Sixteen of these hold a buoy's clear dome down on its steel flange, 1600 a year, each pulling about 4 kN in salt spray. Counted up from the flange's top face, each passes a soft gasket squeezed to 6.5 mm with a 10.5 mm hole, a 5 mm dome rim with a wide notch, a 10 mm steel ring with a 9 mm hole, a 1.6 mm washer and an M8 lock nut 9.2 mm high. The flange is 6 mm thick with 8 mm holes, already faced flat; nothing may stand up under the gasket, and no water may creep through the hole.

Welding on the upper face would spoil the gasket's seat, so I weld from below. The 7.9 mm spigot goes through the 6 mm flange and stands out by 4 mm, which takes a 4 mm fillet all round and seals the hole. Its throat is 2.8 x π x 7.9 = 69 mm², so 4 kN gives 58 MPa.

A collar 10 mm across and 3 mm high sets the height while the stud is welded. It disappears into the gasket's 10.5 mm hole and stays below the 6.5 mm that the squeezed gasket leaves.

The stack ends 32.3 mm above the flange, so the stud stands 36 mm high, with M8 thread on its top 16 mm. A 1 mm chamfer starts the nut. It is turned from 316 bar in two chuckings, since collar and spigot make it no standard stud.

The model, in FreeCAD:

```python
"""Stud."""

import FreeCAD as App
import Part
from FreeCAD import Vector

STUD_D = 8
STUD_H = 36
STUD_SPIGOT = 7.9
STUD_SPIGOT_L = 10
STUD_COLLAR, STUD_COLLAR_H = 10, 3  # seats the stud for welding, and lies within the gasket


def half_section(points):
    """The half section of a round piece, from (radius, height) corners."""
    corners = [Vector(r, 0, h) for r, h in points]
    return Part.Face(Part.makePolygon(corners + corners[:1]))


STUD_PROFILE = [(STUD_D / 2 - 1, STUD_H), (STUD_D / 2, STUD_H - 1), (STUD_D / 2, STUD_COLLAR_H), (STUD_COLLAR / 2, STUD_COLLAR_H),
                (STUD_COLLAR / 2, 0), (STUD_SPIGOT / 2, 0), (STUD_SPIGOT / 2, 0.5 - STUD_SPIGOT_L), (STUD_SPIGOT / 2 - 0.5, -STUD_SPIGOT_L)]

stud = half_section([(0, STUD_H), *STUD_PROFILE, (0, -STUD_SPIGOT_L)]).revolve(Vector(0, 0, 0), Vector(0, 0, 1), 360)

result = stud
Part.show(result)
```
